A mopping robot raises its two mops and its roller head with three equal gearmotors. This part turns half a turn of the motor into a lift of 15 mm. Distances run from the motor's front face.

- The shaft is 3 mm across, 2.5 mm over its flat, and ends at 10 mm.
- A 1 mm mounting plate covers the face. Two screw heads on it, 4.5 mm from the axis, reach 2.3 mm.
- An optical sensor on the plate, 8.5 mm above the axis, reaches 5 mm. It must see the part when the load is up.
- The edge to be lifted begins 10.5 mm out at the mops and 11.9 mm at the roller head. It slides sideways on the part, and the mop's edge may be turning.
- Rotating parts begin at 16.5 mm.
- Load: 8 N; the motor stalls at 0.22 N m.
- Quantity: 180,000 a year.

A half turn that lifts 15 mm needs a throw of 7.5 mm. At both ends the pin stands in line with the shaft, so the load can't turn the motor back.

The lifted edge rubs on the pin, so the whole crank is acetal, moulded in one piece with the pin. The hub starts at 2.6 mm, clear of the screw heads, and grips the D-shaped shaft over 7.4 mm with 0.04 mm of interference. No screw is needed.

The arm is 2.8 mm thick and lies between 7.3 and 10.1 mm. It passes 2.3 mm in front of the sensor and covers it when the load is up, so it serves as the flag too.

The pin is 4 mm thick and ends at 16 mm, 0.5 mm short of the rotating parts. If the motor stalls at mid-stroke, it pushes with 0.22 N m / 7.5 mm = 29 N. About 3.2 mm from the arm, that bends the pin with 15 MPa.

Mid-stroke is where the crank pushes least, though. 13° from the top, with 0.2 mm of lift left, the same torque pushes with 29 N / sin 13° = 130 N and bends the pin with 66 MPa, about where acetal yields. So a hard jam just short of the top can bend the pin for good. Before the part is made, the motor's driver must be set to limit the torque to 0.12 N m, twice the 0.06 N m that the load needs. The pin then bears 36 MPa at that point, and comes to 65 MPa only in the last 0.06 mm of lift.

The part in CadQuery (millimetres):

```python
"""Lift crank, drawn with the load up: z = 0 is the motor's front face, and -y is up."""

import math
import cadquery as cq

DRAFT = 0.6
GRIP = 0.04
THROW, CRANK_PIN_D, CRANK_L, CRANK_PIN_L = 7.5, 4, 9.5, 6.5
BRACKET_T = 1
N20_SHAFT = 3  # shaft diameter
N20_FLAT = 2.5  # shaft over its flat


def post(d, tip, root, at=(0, 0)):
    """A round boss, d across at its tip."""
    height = abs(root - tip)
    root_r = d / 2 + height * math.tan(math.radians(DRAFT))
    cone = cq.Solid.makeCone(d / 2, root_r, height, cq.Vector(*at, tip), cq.Vector(0, 0, root - tip))
    return cq.Workplane(obj=cone)


def web(r0, r1, length):
    """The outline of a taut band round two circles, the second at -y."""
    s = (r0 - r1) / length
    c = math.sqrt(1 - s**2)
    return (
        cq.Workplane("XY", origin=(0, 0, CRANK_L - 2.2))
        .moveTo(r0 * c, -r0 * s)
        .threePointArc((0, r0), (-r0 * c, -r0 * s))
        .lineTo(-r1 * c, -length - r1 * s)
        .threePointArc((0, -length - r1), (r1 * c, -length - r1 * s))
        .close()
    )


# for the N20's 3 mm D shaft
bore_r = (N20_SHAFT - GRIP) / 2
flat_y = N20_FLAT - N20_SHAFT / 2
flat_x = math.sqrt(bore_r**2 - flat_y**2)
bore = (
    cq.Workplane("XY")
    .moveTo(-flat_x, flat_y)
    .threePointArc((0, -bore_r), (flat_x, flat_y))
    .close()
    .extrude(CRANK_L + 1)
)

crank = (
    web(3.6, 2.6, THROW)
    .extrude(2.8)
    .union(post(5.6, BRACKET_T + 1.6, CRANK_L - 1))
    .union(post(CRANK_PIN_D - 0.1, CRANK_L + CRANK_PIN_L, CRANK_L, (0, -THROW)))
    .cut(bore)
)

result = crank
```
